We need 100,000 top covers a year for a dusty model-truck servo, closing its 28x13 mm case above Z 19 and hanging it by open 4.3 mm holes, 34.7 mm apart with 2.1 mm entries (Z from the case's underside, X from its middle). A 6x10x2.5 mm bearing sits at X 7, top Z 28.2, loaded to 100 N round a 5.9 mm shaft; pins of 0.98 mm at X -0.2 and 0.78 mm at X -6.4 end at Z 27.9 and Z 25.25, the first pushing with 70 N. Wheels of 10.6, 10.4 and 10.2 mm turn at X 7, -0.2 and -6.4 up to Z 25.55, 23.1 and 21.35, with pinions on the last two to Z 25.6 and 23.3; 1.4 mm screws reach Z 23.7 at X ±12.4, Y ±4.9, a 0.65 mm lip enters from below, a 6.2x10.8 mm label needs a flat, and a lever sweeps above Z 29.6.

Bearing, pins and chassis fixings all load this cover, so it is one injection moulding in PA6-GF30 with the 1.6 mm ears on it. Link force then runs from bearing to chassis inside one piece.

The height follows the gears. A hood at Z 28.8 covers the bearing and the middle pin, and the rest is lower, with a 2 mm ramp toward the motor end and a level pad for the label.

The room inside is 11 mm wide above the lip and drafts to leave 0.13 mm beside the 10.6 mm wheel. The bearing pushes up against a shoulder that is relieved over its inner ring, so that only the outer ring touches. The shaft hole is 6.2 mm.

Both pins end in blind seats with wide lead-ins, because the cover has to find two pins and the bearing at once. The screws form their thread in 1.15 mm pilot holes, 5.3 mm deep, which end in a cone to leave a wall under the ramp.

The part in CadQuery (millimetres):

```python
"""Top cover."""

from math import atan2, degrees, radians, tan
import cadquery as cq


class Gear:
    """Involute spur teeth; top is the height of their upper face in the case."""

    def __init__(self, module, teeth, shift, top, addendum=1):
        self.module = module
        self.teeth = teeth
        self.shift = shift
        self.top = top
        self.addendum = addendum

    @property
    def pitch_r(self):
        return self.module * self.teeth / 2

    @property
    def tip_r(self):
        return self.pitch_r + self.module * (self.addendum + self.shift)


CASE_L, CASE_W, CORNER_R = 28, 13, 0.6
WALL = 1
DRAFT = 0.5
HIGH_SEAM = 19
PLAY = 0.05  # a side, in lips and pockets
LIP_H = 0.65
LIP_T = 0.5
LIP_INSET = 0.55
SIDE_LIP_L, END_LIP_L = 20, 5
EAR_SPAN, EAR_T, EAR_R, EAR_BLEND = 40, 1.6, 0.7, 0.35
EAR_PITCH, EAR_HOLE, EAR_SLOT = 34.7, 4.3, 2.1
SHOULDER_Z, RAMP_X, RAMP_DROP = 26.3, -5, 2
PAD_Z, PAD_R, PAD_EDGE = 26.6, 0.4, 0.2
PAD_FOOT, PAD_TOP = (-13.3, -4.7, 12.6), (-12.3, -5.3, 11.6)  # from x, to x, width
LABEL_L, LABEL_W, LABEL_R, LABEL_T = 6.2, 10.8, 0.9, 0.1
LABEL_GAP = 0.1
HOOD_X, HOOD_Z, HOOD_BEVEL, HOOD_BEVEL_W, HOOD_BLEND = -0.3, 28.8, 0.6, 1.1, 0.25
DOME_R, DOME_BLEND, DOME_RISE = 4.1, 2, 0.1
PIP_D, PIP_H = 2.4, 0.45
RING_D, RING_H = 8.6, 0.4
SHAFT_HOLE = 6.2
SCREW_X, SCREW_Y = 12.4, 4.9
PILOT_D = 1.15
PILOT_DEPTH = 5.3
POST_R = 1.6
PILOT_POINT, PILOT_TIP_D = 0.9, 0.3  # the pilot holes end in a cone like the screws, which leaves a wall under the ramp
SHORT_TIP = 0.95
MOTOR_PINION = Gear(0.2, 10, 0.4, 19.15, SHORT_TIP)
FIRST_WHEEL = Gear(0.2, 52, -0.4, 19)
SECOND_PINION = Gear(0.2, 11, 0.5, 23.3, SHORT_TIP)
THIRD_PINION = Gear(0.3, 14, 0.3, 25.6, SHORT_TIP)
OUTPUT_WHEEL = Gear(0.3, 34, -0.3, 25.55)
OUTPUT_X = 7
MIDDLE_X = OUTPUT_X - OUTPUT_WHEEL.pitch_r - THIRD_PINION.pitch_r
MOTOR_X = MIDDLE_X - FIRST_WHEEL.pitch_r - MOTOR_PINION.pitch_r  # the rear pin stands over the motor
MIDDLE_BORE, REAR_BORE, PIN_PLAY = 1, 0.8, 0.02  # the gears run greased; each pin is shut in between two blind seats of its own size
MIDDLE_PIN_D, MIDDLE_PIN_Z, MIDDLE_PIN_L = MIDDLE_BORE - PIN_PLAY, 17.9, 10
REAR_PIN_D, REAR_PIN_Z, REAR_PIN_L = REAR_BORE - PIN_PLAY, 19.75, 5.5
END_FLOAT = 0.1
BEARING_D = 10
BEARING_W = 2.5
BEARING_Z = 25.7
RACE_T = 0.6
GEAR_ROOM = 0.15
PIN_BOSS_D = 2.8
CORNERS = [(sx, sy) for sx in (-1, 1) for sy in (-1, 1)]
SCREW_PLACES = [(sx * SCREW_X, sy * SCREW_Y) for sx, sy in CORNERS]
LABEL_X = (PAD_TOP[0] + PAD_TOP[1]) / 2
RING_Z = HOOD_Z + RING_H


def level(z):
    return cq.Workplane("XY", origin=(0, 0, z))


def across(points):
    """A profile of (x, z) corners, extruded right across the case."""
    return cq.Workplane("XZ", origin=(0, CASE_W, 0)).polyline(points).close().extrude(2 * CASE_W)


def rectangle(length, width, x=0):
    return cq.Sketch().push([(x, 0)]).rect(length, width).reset()


def rounded(length, width, r, x=0):
    return rectangle(length, width, x).vertices().fillet(r)


def room_outline(inset=WALL):
    """The inside of the case, between its walls and screw posts."""
    return (
        cq.Sketch()
        .rect(CASE_L - 2 * inset, CASE_W - 2 * inset)
        .push([(sx * (SCREW_X + POST_R), sy * (SCREW_Y + POST_R)) for sx, sy in CORNERS])
        .rect(4 * POST_R, 4 * POST_R, mode="s")
        .reset()
        .vertices(">X or <X or >Y or <Y")
        .fillet(0.3)
        .reset()
        .vertices(cq.selectors.BoxSelector((-SCREW_X + 0.5, -SCREW_Y + 0.5, -1), (SCREW_X - 0.5, SCREW_Y - 0.5, 1)))
        .fillet(POST_R)
        .reset()
    )


def lip_outline(ends, play=0, inward=0):
    """Lips along both sides and the given ends; with play, the rebate that takes them."""
    t = LIP_T + play + inward
    return (
        cq.Sketch()
        .push([(0, side * (CASE_W / 2 - LIP_INSET + play - t / 2)) for side in (-1, 1)])
        .rect(SIDE_LIP_L + 2 * play, t)
        .push([(end * (CASE_L / 2 - LIP_INSET + play - t / 2), 0) for end in ends])
        .rect(t, END_LIP_L + 2 * play)
        .reset()
    )


def drafted(outline, z0, z1, angle=DRAFT):
    """The outline, extruded from height z0 to z1; its sides lean in by the angle as they go."""
    return level(z0).placeSketch(outline).extrude(z1 - z0, taper=angle)


def revolved(profile):
    """A turned body from its (radius, z) corners."""
    return cq.Workplane("XZ").polyline(profile).close().revolve(360, (0, 0, 0), (0, 1, 0))


def lead_in(d, z, way, size=0.15):
    """Cone for the mouth, at height z, of a hole that runs up (way 1) or down (way -1)."""
    return revolved([(0, z), (d / 2 + size, z), (d / 2 - size, z + 2 * way * size), (0, z + 2 * way * size)])


def ears():
    """Both ears, with the blends that run into the end walls."""
    top = HIGH_SEAM + EAR_T
    wall_x = CASE_L / 2 - (EAR_T + EAR_BLEND) * tan(radians(DRAFT))
    plate = drafted(rounded(EAR_SPAN, CASE_W, EAR_R), HIGH_SEAM, top + EAR_BLEND)
    above = (
        cq.Workplane("XZ", origin=(0, CASE_W, 0))
        .pushPoints([(end * (wall_x + EAR_SPAN / 2), top + EAR_SPAN / 2) for end in (-1, 1)])
        .rect(EAR_SPAN, EAR_SPAN)
        .extrude(2 * CASE_W)
        .edges("|Y")
        .fillet(EAR_BLEND + 0.05)
    )
    holes = level(HIGH_SEAM).rarray(EAR_PITCH, 1, 2, 1).circle(EAR_HOLE / 2).extrude(2 * EAR_T, taper=-DRAFT)
    slots = level(HIGH_SEAM).rarray(EAR_SPAN, 1, 2, 1).rect(EAR_SPAN - EAR_PITCH, EAR_SLOT).extrude(2 * EAR_T, taper=-DRAFT)
    return plate.cut(above).cut(holes).cut(slots)


def cover_skin():
    """The top cover's outside, still solid."""
    ramp_slope = RAMP_DROP / (RAMP_X + CASE_L / 2)
    pad_foot_z = SHOULDER_Z - RAMP_DROP
    lean = (HOOD_Z - HOOD_BEVEL - HIGH_SEAM) * tan(radians(DRAFT))
    # Low part, with its ramp toward the motor end
    skin = across([(-CASE_L, HIGH_SEAM), (CASE_L, HIGH_SEAM), (CASE_L, SHOULDER_Z), (RAMP_X, SHOULDER_Z), (-CASE_L / 2 - 1, pad_foot_z - ramp_slope)])
    # Hood over the output gear and the middle pin
    hood_outline = (
        rectangle(CASE_L / 2 - HOOD_X + 0.1, CASE_W + 0.2, (CASE_L / 2 + HOOD_X + 0.1) / 2)
        .push([(MIDDLE_X, 0)])
        .circle(DOME_R)
        .clean()
        .reset()
        .vertices(cq.selectors.BoxSelector((HOOD_X - 0.01, -DOME_R - 0.01, -1), (HOOD_X + 0.01, DOME_R + 0.01, 1)))
        .fillet(DOME_BLEND)
        .reset()
    )
    hood = (
        drafted(hood_outline, SHOULDER_Z, HOOD_Z - HOOD_BEVEL - lean)
        .faces(">Z")
        .wires()
        .toPending()
        .extrude(HOOD_BEVEL + lean, taper=degrees(atan2(HOOD_BEVEL_W, HOOD_BEVEL)))
    )
    skin = (
        skin.union(hood)
        .edges(cq.selectors.BoxSelector((RAMP_X + 0.1, -CASE_W + 0.1, SHOULDER_Z - 0.01), (CASE_L - 0.1, CASE_W - 0.1, SHOULDER_Z + 0.01)))
        .fillet(HOOD_BLEND)
        .intersect(drafted(rounded(CASE_L, CASE_W, CORNER_R), HIGH_SEAM, RING_Z))
    )
    # Label pad
    foot, top = [rounded(x1 - x0, w, PAD_R, (x0 + x1) / 2) for x0, x1, w in (PAD_FOOT, PAD_TOP)]
    pad = (
        level(pad_foot_z)
        .placeSketch(foot, top.moved(cq.Location(cq.Vector(0, 0, PAD_Z - pad_foot_z))))
        .loft(ruled=True)
        .faces(">Z")
        .edges()
        .fillet(PAD_EDGE)
    )
    label = rounded(LABEL_L + 2 * LABEL_GAP, LABEL_W + 2 * LABEL_GAP, LABEL_R + LABEL_GAP, LABEL_X)
    pad = pad.cut(level(PAD_Z - LABEL_T).placeSketch(label).extrude(2 * LABEL_T))
    # Crown and pip over the middle pin, ring round the output
    crown_r = DOME_R - HOOD_BEVEL_W - 0.25
    crown = revolved([(0, HOOD_Z), (crown_r, HOOD_Z), (crown_r - DOME_RISE, HOOD_Z + DOME_RISE), (0, HOOD_Z + DOME_RISE)]).translate((MIDDLE_X, 0, 0))
    pip = level(HOOD_Z + DOME_RISE).center(MIDDLE_X, 0).circle(PIP_D / 2).extrude(PIP_H).faces(">Z").edges().fillet(PIP_H - 0.1)
    ring = level(HOOD_Z).center(OUTPUT_X, 0).circle(RING_D / 2).extrude(RING_H).faces(">Z").edges().fillet(RING_H / 2)
    return skin.union(pad).union(crown).union(pip).union(ring).union(ears())


def cover_room():
    """What the top cover's core leaves free for the gears."""
    ceiling = SHOULDER_Z - WALL
    under_label = rounded(LABEL_L - WALL / 2, LABEL_W - 2 * WALL - 0.2, 2 * WALL, LABEL_X + WALL / 2)
    under_dome = drafted(cq.Sketch().push([(MIDDLE_X, 0)]).circle(DOME_R - WALL).reset(), ceiling, HOOD_Z - WALL, 2 * DRAFT).intersect(
        drafted(rectangle(2 * DOME_R, 2 * DOME_R, MIDDLE_X - DOME_R), ceiling, HOOD_Z - WALL, 2 * DRAFT)
    )
    under_hood = drafted(room_outline(), HIGH_SEAM, BEARING_Z).intersect(
        drafted(rectangle(CASE_L, CASE_W, HOOD_X + WALL + CASE_L / 2), HIGH_SEAM, BEARING_Z)
    )
    return (
        drafted(room_outline(), HIGH_SEAM, ceiling)
        .union(under_hood)
        .cut(across([(RAMP_X, ceiling), (-CASE_L / 2, ceiling), (-CASE_L / 2, ceiling - RAMP_DROP)]))
        .union(drafted(under_label, ceiling - RAMP_DROP, ceiling, 2 * DRAFT))
        .union(under_dome)
        .union(level(ceiling).center(MIDDLE_X, 0).circle(THIRD_PINION.tip_r + 2 * GEAR_ROOM).extrude(BEARING_Z - ceiling))
        .union(drafted(lip_outline((-1, 1), PLAY, LIP_T), HIGH_SEAM, HIGH_SEAM + LIP_H + 3 * PLAY))
    )


bearing_top = BEARING_Z + BEARING_W
cover = cover_skin().cut(cover_room())

# Seats of the two gear pins
for x, d, mouth, roof, end in (
    (MIDDLE_X, MIDDLE_PIN_D, THIRD_PINION.top + END_FLOAT, HOOD_Z, MIDDLE_PIN_Z + MIDDLE_PIN_L),
    (MOTOR_X, REAR_PIN_D, SECOND_PINION.top + END_FLOAT, SHOULDER_Z, REAR_PIN_Z + REAR_PIN_L),
):
    boss_top = roof - WALL / 2
    boss = revolved([(0, mouth), (PIN_BOSS_D / 2, mouth), (PIN_BOSS_D / 2 + 0.1, boss_top), (0, boss_top)])
    cover = (
        cover.union(boss.translate((x, 0, 0)))
        .cut(level(mouth).center(x, 0).circle(d / 2).extrude(end + 0.2 - mouth))
        .cut(lead_in(d, mouth, 1, 0.25).translate((x, 0, 0)))
    )

# Push seat for the MR106 bearing, relieved over its inner ring
seat_r, relief_r = BEARING_D / 2, BEARING_D / 2 - RACE_T - 0.2
seat = revolved([
    (0, BEARING_Z),
    (seat_r + 0.3, BEARING_Z),
    (seat_r, BEARING_Z + 0.3),
    (seat_r, bearing_top),
    (relief_r, bearing_top),
    (relief_r - 0.2, bearing_top + 0.2),
    (SHAFT_HOLE / 2 + 0.02, bearing_top + 0.2),
    (SHAFT_HOLE / 2, RING_Z),
    (0, RING_Z),
])
cover = cover.cut(seat.translate((OUTPUT_X, 0, 0)))

# Pilot holes for the case screws
pilot = revolved([(0, 0), (PILOT_D / 2, 0), (PILOT_D / 2, PILOT_DEPTH - PILOT_POINT), (PILOT_TIP_D / 2, PILOT_DEPTH), (0, PILOT_DEPTH)])
pilot = pilot.union(lead_in(PILOT_D, 0, 1))
for x, y in SCREW_PLACES:
    cover = cover.cut(pilot.translate((x, y, HIGH_SEAM)))

result = cover
```
